- Upright guide for a mop motor's carriage in a floor robot. Three stand in each unit: two guide, the third holds a spring.
- Datum: underside of the plastic arm that carries the rods; heights run upward.
- Arm: gripping bore of 2.9 mm, 1.7 to 8.2; clearance below it.
- Guide sleeves: 24 mm long, bore 3.6 mm at the foot and 3.2 at the top. Their top end is at 33.4 when mopping and 48.4 when raised.
- Spring: inside diameter 4.6 mm, outside 5.4. It pushes up against the rod's top end at 49.4 with up to 3.1 N.
- The robot's shell is at 52.0.
- In a jam, each guide takes about 8.5 N sideways at a height of 33.4.
- Damp air. 360,000 a year.

The spring needs an abutment at the top and the arm needs a press fit at the foot, so this is a headed pin. One shape serves all three places, and 360,000 a year suits cold heading.

The shank is 2.96 mm thick and 49 mm long. Sideways load bends it from the top of the arm's bore: 8.5 N × 25.2 mm / 2.55 mm³ = 84 MPa, with about 0.06 mm of deflection. Low-carbon steel handles that.

The head is 6 mm across, wider than the spring, and 1.2 mm high. Its underside at 49.4 clears the raised sleeve by 1 mm, and its top stays 1.4 mm under the shell. The foot has a small lead-in and a knurl that bites into the plastic. Nickel plating keeps rust out of the sleeves.

CAD program (FreeCAD, mm):

```python
"""Guide rod. z = 0 is the floor, 23.6 mm below the arm's underside. The knurl at its foot is drawn plain"""

import FreeCAD as App
import Part
from FreeCAD import Vector

ROD_D = 3
ROD_Z = 24
ROD_TOP = 73

r = ROD_D / 2
tip = Part.makeCone(r - 0.3, r - 0.02, 0.4, Vector(0, 0, ROD_Z))
shank = Part.makeCylinder(r - 0.02, ROD_TOP - ROD_Z - 0.4, Vector(0, 0, ROD_Z + 0.4))
head = Part.makeCylinder(3, 1.2, Vector(0, 0, ROD_TOP))
rod = shank.multiFuse([tip, head]).removeSplitter()

result = rod
Part.show(result)
```
